- Sliding seal round the edge of a vane that swings in an elbow actuator's oil chamber.
- Chamber: 56 across, 26 long, fine-bored aluminium. The shaft's hub is 29 across.
- The vane has a groove 2.2 wide and 2.9 deep along its tip and down both ends. The groove's floor lies at radius 25 and is 20 long between the ends.
- A rubber strip, 1.8 high when free, lies on the groove's floor and presses this part outward. It must be squeezed, and must not slide on the chamber.
- Oil at up to 6 MPa, from either side; 180°/s.
- 12 a year.

Rubber seals well but would drag and wear on the bore, so the sliding is left to a cap of PTFE, and the rubber behind it only pushes.

The cap is a flat U that covers the vane's tip and both ends in one piece, with no joint at the corners where oil could pass. It is faced to 2.16 thick and nearly fills the 2.2 groove, so pressure from either side can't tip it. Its walls are about 1.5 high. That leaves 1.5 above the groove's floor for the rubber and squeezes it by 0.3, a sixth of its height.

The ends are 26 apart, the full length of the chamber. The tip is cut flat at radius 27.98, so its two edges just touch the 28 bore and bed in during the first strokes. Inside corners have a radius of 1. The shape is a plain outline, milled out of sheet.

The part in FreeCAD (millimetres):

```python
"""Elbow seal cap."""

import math
import FreeCAD as App
import Part
from FreeCAD import Vector

LARGE = {"bore": 56, "hub": 29}
ACTUATORS = {"Elbow": (LARGE, 26)}  # family, vane width
SEAL_GROOVE_W = 2.2
SEAL_ROOM = 3
SEAL_CAP_H, SEAL_CAP_R, SEAL_CAP_PLAY = 1.5, 1, 0.04


def vane_core(kind):
    """What the seal's groove leaves of the blade: its reach from the axis, and its width."""
    v, width = ACTUATORS[kind]
    return v["bore"] / 2 - SEAL_ROOM, width - 2 * SEAL_ROOM


def seal_cap(kind):
    """A U of PTFE that fills the groove's width; its tip beds in on the bore."""
    (v, width), (reach, core), thick = ACTUATORS[kind], vane_core(kind), SEAL_GROOVE_W - SEAL_CAP_PLAY
    tip, rubber = round(math.sqrt(v["bore"]**2 - thick**2) / 2, 2), SEAL_ROOM - SEAL_CAP_H
    cap = Part.makeBox(thick, tip - v["hub"] / 2, width, Vector(-thick / 2, -tip, -width / 2))
    length, height = 2 * (reach + rubber), core + 2 * rubber
    inside = Part.makeBox(thick, length, height, Vector(-thick / 2, -length / 2, -height / 2))
    corners = [e for e in inside.Edges if abs(e.CenterOfMass.x) < 1e-6]
    return cap.cut(inside.makeFillet(SEAL_CAP_R, corners))


result = seal_cap("Elbow")
Part.show(result)
```
